Water leaves a cornet's slide crook through a 2.5 mm hole in the outer side of the bend, and this seat stands round the hole for a cork to close on. The crook is a tube 12.7 mm across, bent to a centreline radius of 10 mm. Above the tube's crest at the hole, the face of the cork, 8 mm across, comes to rest at 1.85 mm, pressed on by about 4 N against air at 0.15 bar; the seat is soft soldered, always wet, silver plated, and 3,000 are needed a year.

Cork seals best on a narrow edge, so the top is a lip 3.7 mm across round the 2.5 mm bore. Its area is 5.8 mm², and 4 N presses it with 0.7 MPa. The air pushes back with only 0.16 N. The lip stands 2.2 mm above the crest, so it beds 0.35 mm into the cork.

Below the lip the body widens to 8 mm, which gives the solder a broad foot. That foot has to follow the tube both ways: at its edge the surface falls by 1.4 mm across the tube and 0.5 mm along the bend. A plain cylindrical cope would leave a gap, so a ball mill hollows it to the bend's own shape.

The rest is turned and drilled from free-cutting brass bar, then tumbled, which takes the burrs off the lip before they can cut the cork.

The model, in OpenSCAD:

```openscad
// Crook nipple.

$fn = 96;

TUBE = 12.7;
CROOK_R = 10;
NIPPLE_D = 8;
NIPPLE_H = 2.2;
DRAIN_D = 2.5;
LIP_D = 3.7;

// A piece revolved about z from [radius, height] corners.
module turned(corners) {
    rotate_extrude()
        polygon(corners);
}

module nipple_blank() {
    r = NIPPLE_D / 2;
    turned([
        [DRAIN_D / 2, -1.6],
        [r, -1.6],
        [r, NIPPLE_H - 1.1],
        [LIP_D / 2 + 0.3, NIPPLE_H - 0.6],
        [LIP_D / 2, NIPPLE_H],
        [DRAIN_D / 2, NIPPLE_H]
    ]);
}

// The arc of the crook that lies under the nipple.
module crook(arc = 40) {
    translate([0, 0, -(CROOK_R + TUBE / 2)])
        rotate([90, 0, 0])
            rotate(90 - arc / 2)
                rotate_extrude(angle = arc, $fn = 360)
                    translate([CROOK_R, 0])
                        circle(d = TUBE, $fn = 180);
}

difference() {
    nipple_blank();
    crook();
}
```
